- Holds one fuse link, swings it in and out of two fixed clips, and is the handle.
- Datum: hinge axis, carrier shut; forward and up in mm.
- Link: Ø14.3 x 51, leaning 12° forward. Its axis passes 12.5 behind the hinge; its lower end is 15 below, along the link.
- Clip jaws grip it at heights 31.5–39 above and 5–12.5 below the hinge; keep clear of them.
- Bearings: Ø9.1 holes in walls 22 apart, 2.5 thick. Poles at 27 pitch.
- Swing 55° to a stop; must stay put at both ends, against housing ribs at radius 27 behind the hinge, 8.5° below its level and 37.5° above.
- Links load endwise when open.
- Ø3 x 12 pins, half in each handle, tie neighbours at (30, 33.2).
- Also houses a Ø4 x 10 lamp and a Ø3.5 x 9 resistor behind a front window, and a lock that slides 3.
- Two leaf contacts, 3.4 wide and 0.2 thick, join lamp and resistor to the link's caps; a snap-in lid, 1.5 thick, shuts the lamp chamber.
- A sealing wire passes through Ø2 holes in the housing's walls at (24, 30.5).
- 80 N on one handle; 500 V. 150,000 a year.

One piece has to be lever, fuse tube and lamp housing, so it is moulded, in flame-retardant PA6 with 30% glass for stiffness at the handle. Fuse bore and lamp chamber both open upward along the link, so one side core forms them.

The bore is 14.8 mm, which lets the link drop in and find its own place in the jaws. The tube covers only the middle of the link, from 5.5 below the hinge to 25 above, and leaves most of both caps free for the clips. A 2 mm floor carries the link's lower end.

Ø8.8 stubs turn in the side walls. The handle is 26.6 mm wide, nearly the full pitch, so tied handles form one bar. A sprung finger, 9 mm wide and 1.1 mm thick, hangs behind the tube and clicks over the housing's ribs. The neck below the handle is the weak section: about 56 MPa at 80 N by estimate, to be tested.

CAD program (FreeCAD, mm):

```python
"""Carrier. The origin is on the hinge axis, at mid-width. z runs along the link, so in the shut carrier it leans 12° forward
of the brief's upright; forward is -y. Points that pass through turned() or upright() are instead (depth from the housing's
back, height above its underside), where the hinge is at HUB. A third number is a corner radius."""

import FreeCAD as App
import Part
from FreeCAD import Vector
from math import cos, radians, sin, sqrt, tan

SIDE = App.Matrix(0, 0, -1, 0, -1, 0, 0, 0, 0, 1, 0, 0, 0, 0, 0, 1)
PLAN = App.Matrix(0, 1, 0, 0, -1, 0, 0, 0, 0, 0, 1, 0, 0, 0, 0, 1)
LEFT, RIGHT = -1, 1
DRAFT, PLAY, WALL, RIB = 0.55, 0.2, 2, 1.5
PITCH = 27
HALF, INNER = PITCH / 2, 11
NOSE = 72.7
CHIN = 35
CLICK_ANGLE = -13
SEAL, SEAL_D = (67.5, 63), 2
HUB = (43.5, 32.5)
HUB_D = 9
LEAN = 12
FUSE_AXIS, FUSE_FLOOR = -12.5, -15
BORE_R, TUBE_R, TUBE_LOW, TUBE_H, LUG_BACK = 7.4, 9.1, -5.5, 25, -23
BOX_HALF, FACE_HALF, HANDLE_HALF, SPINE_HALF, FLOOR_HALF = 10.25, 10.75, 13.3, 5.4, 4.5
FACE, HANDLE_BACK, HANDLE_FRONT, HANDLE_LOW, HANDLE_TOP = 65.5, 70.4, 78, 62.4, 79.7
BOX_BACK, BOX_TOP, SPINE_FRONT, SCOOP, SQUARE, DIMPLE = -5.4, 42, -0.5, 21.7, 4.6, (75.4, 71.7)
CHAMBER_BACK, CHAMBER_FRONT, CHAMBER_FLOOR, CHAMBER_X = -3, 13.6, 21.8, (-8.6, 6.8)
LID_BACK, LID_FRONT, LID_HALF, LID_T, LID_LEG, LID_CATCH = -3.8, 17, 9, 1.5, 3.5, 34
LID_SEAT = BOX_TOP - LID_T
FINGER_ROOT, FINGER_HALF = 13.5, 4.5
TIE, TIE_D, TIE_L = (73.5, 65.7), 3, 12
WINDOW_LEFT, WINDOW_Z, WINDOW_H, WINDOW_FLANGE = -8.5, 53.7, 5.8, 7.2
LOCK_LEFT, LOCK_LOW, LOCK_BED = 5, 42.3, 64
LOCK_TRAVEL = 3
LOCK_HOOK = 8.4
LOCK_CLICK = 43.2
LOCK_NOTCH = 0.7
LOCK_HEEL = 51.5
SLOT_BACK, SLOT_LOW, SLOT_HIGH = 60.5, WINDOW_Z - WINDOW_FLANGE / 2, WINDOW_Z + WINDOW_FLANGE / 2
LEAF_GRIP = (5.3, 3, 6)
LAMP = (8.2, 22)


def outline(points, plane, level, inset):
    """A polygon with its corners rounded, drawn in by inset, as the points of its lines and arcs."""
    spots = [Vector(p[0], p[1], level) for p in points]
    following = spots[1:] + spots[:1]
    turn = 1 if sum(a.x * b.y - a.y * b.x for a, b in zip(spots, following)) > 0 else -1
    corners = []
    for i, p in enumerate(points):
        u = (spots[i] - spots[i - 1]).normalize()
        v = (following[i] - spots[i]).normalize()
        bend = turn * (u.x * v.y - u.y * v.x)
        spread = 1 + u.dot(v)
        corner = spots[i] + Vector(-u.y - v.y, u.x + v.x, 0) * (turn * inset / spread)
        if len(p) == 3:
            radius = p[2] - (inset if bend > 0 else -inset)
            reach = radius * abs(bend) / spread
            middle = corner + (v - u).normalize() * (radius * (1 / sqrt(spread / 2) - 1))
            corner = [corner - u * reach, middle, corner + v * reach]
        else:
            corner = [corner]
        corners.append([plane.multVec(q) for q in corner])
    runs = []
    for corner, after in zip(corners, corners[1:] + corners[:1]):
        if len(corner) == 3:
            runs.append(corner)
        runs.append([corner[-1], after[0]])
    return runs


def edge(run):
    """An arc through three points or a line through two."""
    return Part.Arc(*run).toShape() if len(run) == 3 else Part.makeLine(*run)


def wall(a, b):
    """The face between two lines or two arcs."""
    if len(a) == 2:
        return Part.Face(Part.makePolygon([a[0], a[1], b[1], b[0], a[0]]))
    return Part.makeLoft([Part.Wire([edge(a)]), Part.Wire([edge(b)])], False, True).Faces[0]


def rect(a0, b0, a1, b1, *radius):
    return [(a0, b0, *radius), (a1, b0, *radius), (a1, b1, *radius), (a0, b1, *radius)]


def patch(centre, w, h):
    return rect(centre[0] - w / 2, centre[1] - h / 2, centre[0] + w / 2, centre[1] + h / 2)


def disc(centre, d):
    """A circle, given as a single point with its radius."""
    return [(centre[0], centre[1], d / 2)]


def mirrored(half):
    """A plan's points on both sides of x = 0."""
    return [(p[0], -p[1], *p[2:]) for p in half[::-1]] + list(half)


def prism(points, plane, start, end, true_at=None):
    """An extrusion; with true_at it has its size there and is drafted, narrowing toward its end."""
    insets = (0, 0)
    if true_at is not None:
        slope = tan(radians(DRAFT)) * (1 if end > start else -1)
        insets = ((start - true_at) * slope, (end - true_at) * slope)
    axis = plane.multVec(Vector(0, 0, 1))
    if len(points) == 1:
        a, b, r = points[0]
        section = [(a, b, start), (a + r - insets[0], b, start), (a + r - insets[1], b, end), (a, b, end), (a, b, start)]
        section = [plane.multVec(Vector(*q)) for q in section]
        return Part.Face(Part.makePolygon(section)).revolve(section[0], axis, 360)
    first = outline(points, plane, start, insets[0])
    base = Part.Face(Part.Wire([edge(run) for run in first]))
    if true_at is None:
        return base.extrude(axis * (end - start))
    last = outline(points, plane, end, insets[1])
    top = Part.Face(Part.Wire([edge(run) for run in last]))
    walls = [wall(a, b) for a, b in zip(first, last)]
    return Part.makeSolid(Part.makeShell([base, top] + walls))


def across(profile, x0, x1, true_at=None):
    """A side profile extruded from x0 to x1."""
    return prism(profile, SIDE, -x0, -x1, None if true_at is None else -true_at)


def both_ways(profile, half):
    """A side profile drafted to both sides of a parting at x = 0."""
    return across(profile, 0, half, 0).fuse(across(profile, 0, -half, 0))


def turned(depth, z, *radius):
    """A point of the housing's side profile, as the shut carrier sees it."""
    a, b = depth - HUB[0], z - HUB[1]
    c, s = cos(radians(LEAN)), sin(radians(LEAN))
    return (a * c - b * s, a * s + b * c, *radius)


def upright(profile):
    return [turned(*p) for p in profile]


def behind_hub(r, angle, *radius):
    """A point of the side profile, so many degrees above the hub's level."""
    return (HUB[0] - r * cos(radians(angle)), HUB[1] + r * sin(radians(angle)), *radius)


def lid_plan(gap):
    return mirrored([(LID_BACK + gap, LID_HALF - 2 - gap), (LID_BACK + 2 + gap, LID_HALF - gap), (LID_FRONT - gap, LID_HALF - gap)])


def carrier_rooms(top=80):
    """What opens upward in the carrier: fuse bore, lamp chamber, lid seat, finger scoop and the ways of both leaves."""
    def well(plan, floor, true_at):
        return prism(plan, PLAN, top, floor, true_at)

    left, right = CHAMBER_X
    rooms = well([(CHAMBER_BACK, left + 2), (CHAMBER_BACK + 2, left), (CHAMBER_FRONT, left), (CHAMBER_FRONT, right), (CHAMBER_BACK, right)], 19.2, LID_SEAT)
    rooms = rooms.cut(across([(-5, 19), (10.7, 19), (4.4, CHAMBER_FLOOR), (-5, CHAMBER_FLOOR)], -HALF, HALF))
    gusset = across([(-5, 21), (5, 21), (-5, 35)], -HALF, HALF)  # ribs carry the spine on into the lamp box
    for side in (LEFT, RIGHT):
        rooms = rooms.cut(prism(patch((0, side * 4.2), 12, 1.4), PLAN, 20, 36, 20).common(gusset))
    rooms = rooms.cut(prism(patch((LAMP[0], 0), 2.4, 6.4), PLAN, 19, LAMP[1] + 5, 19))  # a cradle for the lamp
    rooms = rooms.fuse(well(disc((LAMP[0], 0), 4.1), LAMP[1], LAMP[1]))
    rooms = rooms.fuse(well(lid_plan(0), LID_SEAT, LID_SEAT))
    rooms = rooms.fuse(well(rect(LID_FRONT - 1, -INNER, SCOOP, INNER), BOX_TOP - 0.15, BOX_TOP))
    for back, front, half, floor in (
            (CHAMBER_BACK, 1.9, 3.1, LEAF_GRIP[2]), (CHAMBER_BACK, -1.9, 2.8, LEAF_GRIP[1]), (CHAMBER_BACK, 1.9, 2.3, FUSE_FLOOR + 0.6),
            (-7, -4, 2.5, 17.5), (-7, 0, 2.5, LID_SEAT - 0.5)):
        rooms = rooms.fuse(well(rect(back, -half, front, half), floor, LID_SEAT))
    rooms = rooms.fuse(well(disc((FUSE_AXIS, 0), 2 * BORE_R), TUBE_LOW - 1, 0))
    rooms = rooms.fuse(Part.makeCone(BORE_R, BORE_R + 3, 3, Vector(0, -FUSE_AXIS, BOX_TOP - 2)))
    return rooms.removeSplitter()


def window_way():
    """The window slides in from the right; the lock's stem runs in the mouth of the same slot."""
    def way(profile, end):
        return across(upright(profile), HALF, end, WINDOW_LEFT)

    slot = way(rect(SLOT_BACK, WINDOW_Z - WINDOW_H / 2, FACE + 1.5, WINDOW_Z + WINDOW_H / 2), WINDOW_LEFT)
    slot = slot.fuse(way(rect(FACE - 2.4, SLOT_LOW, FACE - 1.1, SLOT_HIGH), WINDOW_LEFT))
    slot = slot.fuse(way(rect(SLOT_BACK, SLOT_LOW, FACE + 1.5, SLOT_HIGH), LOCK_LEFT))
    return slot.removeSplitter()


bed = LOCK_BED - RIB

# Fuse tube with its flanks
carrier = prism(disc((FUSE_AXIS, 0), 2 * TUBE_R), PLAN, -BOX_TOP, BOX_TOP)
carrier = carrier.common(both_ways(rect(-25, TUBE_LOW, 5, TUBE_H), HALF))
flanks = [(-15, CHAMBER_FLOOR - RIB), (2, CHAMBER_FLOOR - RIB), (2, TUBE_H + 3), (-4.5, TUBE_H + 3), (-7, TUBE_H, 4), (-15, TUBE_H)]
carrier = carrier.fuse(both_ways(flanks, HALF).common(prism(mirrored([(-11, 8.6), (-1, 10)]), PLAN, 0, BOX_TOP)))
carrier = carrier.fuse(both_ways(rect(LUG_BACK, TUBE_H - 2.5, -19.4, TUBE_H + 2, 0.5), 4)).removeSplitter()

# Lamp box, face with skirt, handle
box = [(BOX_BACK, CHAMBER_FLOOR - RIB), (4, CHAMBER_FLOOR - RIB), (10, 17.6), (17.6, 17.6), (16, 31), (22, 37), (22, BOX_TOP), (BOX_BACK, BOX_TOP)]
carrier = carrier.fuse(both_ways(box, BOX_HALF).common(prism(mirrored([(-7, 6), (-1, 12), (30, 12)]), PLAN, 0, BOX_TOP + 1)))
carrier = carrier.fuse(both_ways(upright([
    (FACE - WALL, CHIN, 0.5), (FACE, CHIN, 0.8), (FACE, 57.6, 3), (67.4, 60.6, 2), (73, 62.8), (73, 68.8), (64.8, 70.5),
    (bed, 58), (bed, 41.5), (FACE - WALL, 40)]), FACE_HALF))
carrier = carrier.fuse(both_ways(upright([
    (HANDLE_BACK, HANDLE_LOW, 2.5), (HANDLE_FRONT, HANDLE_LOW, 4), (HANDLE_FRONT, HANDLE_TOP, 1.5), (74.6, HANDLE_TOP, 1),
    (75.4, 76, 2), (NOSE, 73), (NOSE, 71.2), (HANDLE_BACK, 68.8)]), HANDLE_HALF)).removeSplitter()

# Spine, floor under the fuse, and the finger that holds the carrier shut or open
f = FUSE_FLOOR
carrier = carrier.fuse(both_ways([(-4.6, 21), (-4.6, TUBE_LOW - 0.6), (1.2, TUBE_LOW - 0.6), (1.2, 0), (SPINE_FRONT, 0), (SPINE_FRONT, 21)], SPINE_HALF))
carrier = carrier.fuse(both_ways([(-2.2, 0), (-2.2, f, 0.5), (-13.5, f), (-13.5, f - WALL, 1), (1.2, f - WALL, 2), (1.2, 0)], FLOOR_HALF))
finger = [(19, 20.5), (25.6, 18.5, 1), (25.6, FINGER_ROOT), (25.6, -7.5), (27.6, CLICK_ANGLE, 2.2), (26, -17.3), (25.1, -17.3), (24.5, -7.5), (24.5, FINGER_ROOT, 0.5), (19, FINGER_ROOT)]
carrier = carrier.fuse(both_ways(upright([behind_hub(*q) for q in finger]), FINGER_HALF))
carrier = carrier.fuse(both_ways(disc((0, 0), HUB_D), INNER - 0.5))
carrier = carrier.fuse(across(disc((0, 0), HUB_D - PLAY), -HANDLE_HALF, HANDLE_HALF)).removeSplitter()
carrier = carrier.cut(carrier_rooms()).cut(window_way())

for side in (LEFT, RIGHT):
    # Square socket, window for the lid's barb, core-outs of the handle, way for a sealing wire, seat of a tie pin
    for profile, floor in ((patch((0, 0), SQUARE, SQUARE), SPINE_HALF + 0.6), (rect(LID_LEG - 2.4, LID_CATCH - 3.5, LID_LEG + 2.4, LID_CATCH), 6),
                           (upright([(65.7, 65.2), (69.7, 65.2), (69.7, 67.6, 0.6), (66.3, 67.9, 0.6)]), 1), (disc(turned(*DIMPLE), 1.5), 11.6),
                           (disc(turned(*TIE), TIE_D - 0.5), 1), (disc(turned(*SEAL), SEAL_D), 0)):
        carrier = carrier.cut(across(profile, side * HALF, side * floor, side * BOX_HALF))
    carrier = carrier.cut(across(disc(turned(*TIE), TIE_D), side * HALF, side * (HALF - TIE_L / 2 - 0.3), side * BOX_HALF))

# The lock's bed, room for its hook with a shoulder behind the heel, and its two click notches
carrier = carrier.cut(across(upright(rect(LOCK_BED, LOCK_LOW, SEAL[0] + PLAY, SEAL[1])), HALF, LOCK_LEFT, LOCK_LEFT))
clicks = [turned(bed + d, LOCK_CLICK + lift + z) for lift in (0, LOCK_TRAVEL) for d, z in ((0, -LOCK_NOTCH), (LOCK_NOTCH, 0), (0, LOCK_NOTCH))]
relief = [(-7, 28.5), turned(LOCK_HEEL, 61), turned(LOCK_HEEL, 49), turned(bed, 42), *clicks, turned(bed, 68), (-7, turned(bed, 68)[1])]
carrier = carrier.cut(across(relief, HALF, LOCK_HOOK - PLAY, LOCK_HOOK))

# A slit frees the tongue that the lock's barb snaps past
slit = [(-2, -1), (1.2, -1), (1.2, 9.5), (0, 9.5), (0, 0), (-1, 0), (-1, 9.5), (-2, 9.5)]
carrier = carrier.cut(across([turned(SLOT_BACK + d, SLOT_LOW + z) for d, z in slit], HALF, 6, 6))

result = carrier.removeSplitter()
Part.show(result)
```
